A toy robot's right fist, silver and closed round the grip of a blaster, is made in two halves, and this is the outer one. From the cuff's end, the forearm's centreline and the seam: the cuff holds the wrist in a hole about 11.3 mm square in a wall 1.3 mm thick; the grip is a hollow box that enters from the front, 4.2 to 15.2 mm below the cuff, 5.7 mm deep from the seam, and ends 6.5 mm behind the centreline. The grip's side has a 5.5 mm hole, 9.7 mm below the cuff and 1.5 behind the centreline, and there the inner half has a peg 2.6 mm thick and 3 long. A push on the muzzle, 60 mm below the grip, reaches 0.5 N before the arm gives way. Children handle it indoors; 100,000 a year.

The fist must keep the blaster from being pulled out, and must not turn in the cuff. No screw should show in the silver, so the halves are cemented. ABS cements and paints well, and is moulded with a 1.5 mm wall.

The wrist is an 11 mm square, which fits the cuff's hole and can't turn. Above it a flange, 14.4 mm across the whole fist, lies inside the cuff and can't pass the hole once the arm is closed.

In front a notch 5.8 mm deep lets the grip in; it is 10.9 mm high at its bottom and widens toward the seam. A post of 5.2 mm stands inside and passes through the grip's hole, so the blaster is pinned, not just squeezed. The push at the muzzle makes only 0.5 × 60 = 30 N mm there. The post is hollow, and its 2.7 mm bore takes the inner half's peg and lines up the seam. Three grooves, 0.6 mm deep, part the fingers; they widen from 0.9 mm at the seam to 1.4 at the outer side, and so draw with the mould.

The model, in build123d:

```python
"""Right outer fist. x runs from the seam, y rearward from the forearm's centreline, and z up the forearm from the elbow: the cuff's end is at z = -35.
It is built as a left fist and mirrored at the end."""

import math
from functools import cache
from build123d import *

INNER, OUTER = -1, 1  # the halves of a left limb, along x
WALL = 1.5
SKIN = 1.3  # the wall of the cuff
DRAFT = 1.5
RIB_DRAFT = 0.5
SHUT_OFF = 3.5  # the lean of a notch's edge, where the steel of cavity and core meets
PAST = 12  # how far a half's solids reach beyond its parting before they are cut
PILOT = 2.1
BOSS_D = 5.2
PEG_D, PEG_HOLE = 2.6, 2.7  # the pegs locate the halves that are cemented
WRIST_Z = -35
WRIST_NECK, WRIST_FLANGE = 5.5, 7.2
PALM = {OUTER: [(9, -8, -35.2), (9, 9, -35.2), (4, -10.2, -35.2), (4, 10.3, -35.2), (9.8, -8.5, -52), (9.8, 8.5, -52),
                (5.5, -10.5, -52), (5.5, 10.5, -52), (3, -10.3, -59), (3, 10.3, -59), (6, -8.5, -57.5), (6, 8.5, -57.5)],
        INNER: [(-8, -6, -35.2), (-8, 8, -35.2), (-3, -10.2, -35.2), (-3, 10.3, -35.2), (-9, -5, -49), (-9, 8, -49), (-3, -10.4, -52), (-3, 10.4, -52)]}
FINGERS = [(-1, -10.6, -45), (-1, 10.4, -45), (-6, -10.4, -46.5), (-6, 10.2, -46.5), (-11, -10.2, -54), (-11, 10, -54), (-8.5, -10.2, -58.8), (-8.5, 10, -58.8)]
FINGER_GAPS = (-5.2, 0, 5.2)
THUMB = [(-9.5, -8.3, -37), (-9.5, -1, -37), (-13, -8.6, -44), (-13, -1.5, -44), (-16.3, -8.3, -53), (-16.3, -2.5, -53), (-13, -8.5, -55.5), (-13, -2.5, -55.5)]
GRIP_Z = -44.7
GRIP_L = 11
GRIP_X = 5.7
FIST_PEG, FIST_POSTS = (1.5, GRIP_Z), {OUTER: BOSS_D, INNER: 3.4}  # in the right fist they pass through the grip


def spot(axis, u, v, d):
    """The point at d along an axis; u and v are the other two coordinates, in the order x, y, z."""
    return Vector({"x": (d, u, v), "y": (u, d, v), "z": (u, v, d)}[axis])


def rim(outline, axis, d, inset):
    """A closed outline of corners (u, v) or (u, v, radius), drawn in by inset."""
    points = [Vector(*p[:2]) for p in outline]
    hand = math.copysign(1, sum(a.cross(b).Z for a, b in zip(points, points[1:] + points[:1])))
    corners = []
    for k, p in enumerate(points):
        a, b = (p - points[k - 1]).normalized(), (points[(k + 1) % len(points)] - p).normalized()
        turn = math.atan2(a.cross(b).Z, a.dot(b))
        inward = Vector(-a.Y - b.Y, a.X + b.X).normalized() * hand
        p, bulge = p + inward * inset / math.cos(turn / 2), math.copysign(1, turn * hand)
        r = max(outline[k][2] - bulge * inset, 0.2) if len(outline[k]) > 2 else 0
        run = r * abs(math.tan(turn / 2))
        arc = (p - a * run, p + inward * bulge * r * (1 / math.cos(turn / 2) - 1), p + b * run)
        corners.append([spot(axis, q.X, q.Y, d) for q in (arc if r else [p])])
    edges = []
    for here, there in zip(corners, corners[1:] + corners[:1]):
        edges += [Edge.make_three_point_arc(*here)] if len(here) > 1 else []
        edges.append(Edge.make_line(here[-1], there[0]))
    return edges


def prism(outline, axis, d0, d1, inset=0, draft=DRAFT):
    """The outline at d0, drawn out to d1 and narrowing on the way."""
    low, high = rim(outline, axis, d0, inset), rim(outline, axis, d1, inset + abs(d1 - d0) * math.tan(math.radians(draft)))
    sides = [Face(Wire.make_polygon([a @ 0, a @ 1, b @ 1, b @ 0]))
             if a.geom_type == GeomType.LINE else Shell.make_loft([Wire(a), Wire(b)], True).face() for a, b in zip(low, high)]
    return Solid(Shell([Face(Wire(low)), *sides, Face(Wire(high))])).fix()


def post(axis, at, d0, d1, diameter, draft=RIB_DRAFT):
    """A round post or core pin of that diameter at d0, narrowing toward d1."""
    base = Plane(spot(axis, *at, d0), x_dir=spot(axis, 0.8, 0.6, 0), z_dir=spot(axis, 0, 0, d1 - d0))
    tip = diameter / 2 - abs(d1 - d0) * math.tan(math.radians(draft))
    return Solid.make_cone(diameter / 2, tip, abs(d1 - d0), base) if draft else Solid.make_cylinder(tip, abs(d1 - d0), base)


def turned(profile, axis, at=(0, 0), wall=0):
    """A body of revolution from corners (radius, place along the axis) or (radius, place, corner radius), less wall all over."""
    section = Face(Wire(rim([(p[0] or -wall, *p[1:]) for p in profile], "y", 0, wall)))
    return Plane(spot(axis, *at, 0), x_dir=spot(axis, 0.8, 0.6, 0), z_dir=spot(axis, 0, 0, 1)).location * Solid.revolve(section, 360, Axis.Z)


def rect(u0, u1, v0, v1, *r):
    return [(u0, v0, *r), (u1, v0, *r), (u1, v1, *r), (u0, v1, *r)]


def fused(solids, cuts=()):
    whole = solids[0].fuse(*solids[1:]) if len(solids) > 1 else solids[0]
    return whole.cut(*cuts) if cuts else whole


def facets(points, pull, wall=0, edge=0, draft=DRAFT, deep=None, level=0):
    """A convex piece of armour through the points, less wall all over, its edges rounded by edge.
    Its sides fall with draft to beyond the parting (at level along the pull), or to deep under its lowest point."""
    points, pull, lean = [Vector(p) for p in points], Vector(pull), math.radians(draft)
    with BuildPart() as hull:
        ConvexPolyhedron([*points, *(p - pull * 100 for p in points)])
    planes = [(-pull, deep - min(p.dot(pull) for p in points) if deep else PAST - level + 2 * wall)]
    for face in hull.faces():
        n = face.normal_at()
        on = [p for p in points if abs((p - face.center()).dot(n)) < 1e-5]
        if n.dot(pull) < -1e-6 or (n.dot(pull) < 1e-6 and all(abs(p.dot(pull) - level) < 1e-6 for p in on)):
            continue
        if n.dot(pull) < math.sin(lean):
            n = (n - pull * n.dot(pull)).normalized() * math.cos(lean) + pull * math.sin(lean)
        if all((n - m).length > 1e-5 for m, _ in planes):
            planes.append((n, min(p.dot(n) for p in on)))
    faces, inset = [], max(wall, edge) if edge else wall
    for n, d in planes:
        ring = [Plane(n * (d - inset), z_dir=n).from_local_coords(p) for p in rect(-900, 900, -900, 900)]
        for m, e in (plane for plane in planes if plane[0] is not n):
            out = [(p, p.dot(m) - e + inset) for p in ring]
            ring = [q for (a, s), (b, t) in zip(out, out[1:] + out[:1]) for q in [a] * (s <= 0) + ([a + (b - a) * (s / (s - t))] if s * t < 0 else [])]
        ring = [p for k, p in enumerate(ring) if (p - ring[k - 1]).length > 1e-6]
        faces += [Face(Wire.make_polygon(ring))] if len(ring) > 2 else []
    block = Solid(Shell(faces)).fix()
    return block.offset_3d(None, inset - wall, tolerance=1e-5) if inset > wall else block


def beyond(axis, side, level=0):
    """All that lies on the other side of a flat parting."""
    return prism(rect(-400, 400, -400, 400), axis, level, level - side * 60, draft=0)


def hollow(room, far, features=()):
    """What the core takes out of a half: its room and all beyond its parting, less its bosses and ribs."""
    return fused([room, far], features)


def bosses(axis, places, tip, root, pilot=PILOT):
    """Hollow posts: left standing in a shell's room, they are cored right down to its wall."""
    return [post(axis, at, tip, root, BOSS_D, -RIB_DRAFT).cut(*pilots(axis, [at], tip, root + math.copysign(1, root - tip), pilot)) for at in places]


def pilots(axis, places, tip, floor, diameter=PILOT):
    """Cored holes with a lead-in."""
    way, narrow = math.copysign(1, floor - tip), diameter / 2 - abs(floor - tip) * math.tan(math.radians(0.5))
    return [turned([(0, tip - way * 0.2), (diameter / 2 + 0.5, tip - way * 0.2), (diameter / 2, tip + way * 0.3), (narrow, floor), (0, floor)], axis, at)
            for at in places]


def peg(at, root, tip):
    way = math.copysign(1, tip - root)
    return turned([(0, root - way * 0.5), (PEG_D / 2, root - way * 0.5), (PEG_D / 2 - 0.02, tip - way * 0.4), (PEG_D / 2 - 0.4, tip), (0, tip)], "x", at)


@cache
def fist_body(side, wall):
    pull, w = (side, 0, 0), WRIST_NECK
    blocks = [facets(PALM[side], pull, wall, 2), prism(rect(-w, w, WRIST_Z - 4, WRIST_Z + 3.4), "x", -side * 3, side * (w - wall), wall - 0.08)]
    return fused(blocks + ([facets(FINGERS, pull, wall, 1.5), facets(THUMB, pull, wall, 1.8)] if side == INNER else []))


def fist_openings(side, holds_blaster):
    return [prism(rect(-14, -3, GRIP_Z - GRIP_L / 2 - 0.1, GRIP_Z + GRIP_L / 2 + 0.1), "x", side * (GRIP_X + 0.1), -side, 0.15, -SHUT_OFF)] * holds_blaster


@cache
def fist_shell(side, holds_blaster=False):
    w = WRIST_FLANGE
    with BuildPart() as shell:
        add(fist_body(side, 0))
        gaps = [prism(rect(y - 0.4, y + 0.4, -63, -50.5 if side == OUTER else -46), "x", -side, side * 12, draft=-DRAFT)
                for y in (FINGER_GAPS if side == OUTER else FINGER_GAPS[1:])]
        gaps += [prism(rect(FINGER_GAPS[0] - 0.4, FINGER_GAPS[0] + 0.4, -63, -57), "x", 1, -12, draft=-DRAFT)] * (side == INNER)
        add(fused(gaps, [fist_body(side, 0.6)]), mode=Mode.SUBTRACT)
        add(prism(rect(-w, w, WRIST_Z + SKIN + 0.15, WRIST_Z + 3.6), "x", -side, side * w))  # trapped in the cuff
        inside = bosses("x", [FIST_PEG], 0, 12, PEG_HOLE) if side == OUTER else [post("x", FIST_PEG, 0, -12, FIST_POSTS[INNER], -RIB_DRAFT)]
        add(hollow(fist_body(side, WALL), beyond("x", side), inside), mode=Mode.SUBTRACT)
        if side == INNER:
            add(peg(FIST_PEG, 0, 3))
        if holds_blaster:
            add(fist_openings(side, holds_blaster), mode=Mode.SUBTRACT)
    return shell.part


part = fist_shell(OUTER, holds_blaster=True)

with BuildPart() as twin:
    mirror(part, about=Plane.YZ)

result = twin.part
```
